The lid closes the vacuum cavity of a capacitance gauge at 0 to 50 °C, sitting in an alloy 625 ring with a 47.05 mm seat, 2.7 mm deep, over a 42 mm bore, while a wave spring pushes up on it with 75 N. From its centre and one reference line, it carries three feedthrough sleeves of 3.95 mm at 0, 9.5 mm/90° and 14 mm/210°; a getter cup, 7.86 mm outside and 7.1 mm inside, at 10 mm/150°, with a 7.14 x 1.6 mm filter disc below it; a 3 mm pump tube of 2 mm bore at 15.5 mm/330°; and three M3 studs with 4.5 mm feet at 20.5 mm/30°, 150° and 270°, which hold a circuit board 14 mm above. Leakage must be far below 1e-9 mbar l/s, no pocket may trap gas, and the yearly number is 10,000.

Two thicknesses do two jobs. The rim is 2.7 mm thick and ends flush with the ring, so the weld runs along a level seam. Inside it a 45.6 mm boss rises to 3.5 mm, just wide enough for the studs' feet, which reach 45.5 mm. The pump tube's socket is 2.5 mm deep and leaves a 1 mm floor; at the rim's thickness only 0.2 mm would remain.

The atmosphere stresses the plate by about 1.24 x 0.1 x 21² / 3.5² = 4.5 MPa before the holes are counted. It also presses the lid on its seat with 173 N, more than the spring's 75 N.

The lid is turned on both sides from alloy 625, to expand with the ring, then drilled. A slot 0.5 mm deep, milled across the seat, vents the crevice behind the weld into the cavity. A 0.4 mm chamfer clears the corner of the ring's seat. The getter socket leaves 0.04 mm all round for braze.

The model, in OpenSCAD:

```openscad
// Lid.

$fn = 192;
eps = 0.01;

function polar(radius, angle) = [radius * cos(angle), radius * sin(angle)];

CONTACTS = [[0, 0], polar(9.5, 90), polar(14, 210)];
LID_D = 47;
LID_T = 3.5;
LID_RIM_T = 2.7;
LID_BOSS_D = 45.6;
VENT_W = 1.587;
VENT_H = 0.5;
VENT_R = 19.5;
SEAL_HOLE = 4;
GETTER_AT = polar(10, 150);
CUP_BORE = 7.1;
CUP_SOCKET = 7.938;
CUP_SOCKET_H = 1.3;
PINCH_ANGLE = 330;
PINCH_AT = polar(15.5, PINCH_ANGLE);
PINCH_D = 3;
PINCH_WALL = 0.5;
PINCH_SOCKET = 3.1;
PINCH_SOCKET_H = 2.5;
EDGE = 0.4;  // chamfer that clears a turned corner

module blank() {
    rotate_extrude()
        polygon([
            [0, 0],
            [LID_D / 2 - EDGE, 0],
            [LID_D / 2, EDGE],
            [LID_D / 2, LID_RIM_T],
            [LID_BOSS_D / 2, LID_RIM_T],
            [LID_BOSS_D / 2, LID_T],
            [0, LID_T]
        ]);
}

module hole(d) {
    translate([0, 0, -eps])
        cylinder(d = d, h = LID_T + 2 * eps);
}

module counterbore_hole(d, socket_d, socket_h) {
    hole(d);
    translate([0, 0, LID_T - socket_h])
        cylinder(d = socket_d, h = socket_h + eps);
}

// vents the crevice behind the rim's weld into the cavity
module vent() {
    translate([0, 0, -eps])
        linear_extrude(VENT_H + eps)
            hull()
                for (x = [VENT_R, LID_D - VENT_R])
                    translate([x, 0])
                        circle(d = VENT_W);
}

difference() {
    blank();
    for (at = CONTACTS)
        translate(at)
            hole(SEAL_HOLE);
    translate(GETTER_AT)
        counterbore_hole(CUP_BORE, CUP_SOCKET, CUP_SOCKET_H);
    translate(PINCH_AT)
        counterbore_hole(PINCH_D - 2 * PINCH_WALL, PINCH_SOCKET, PINCH_SOCKET_H);
    vent();
}
```
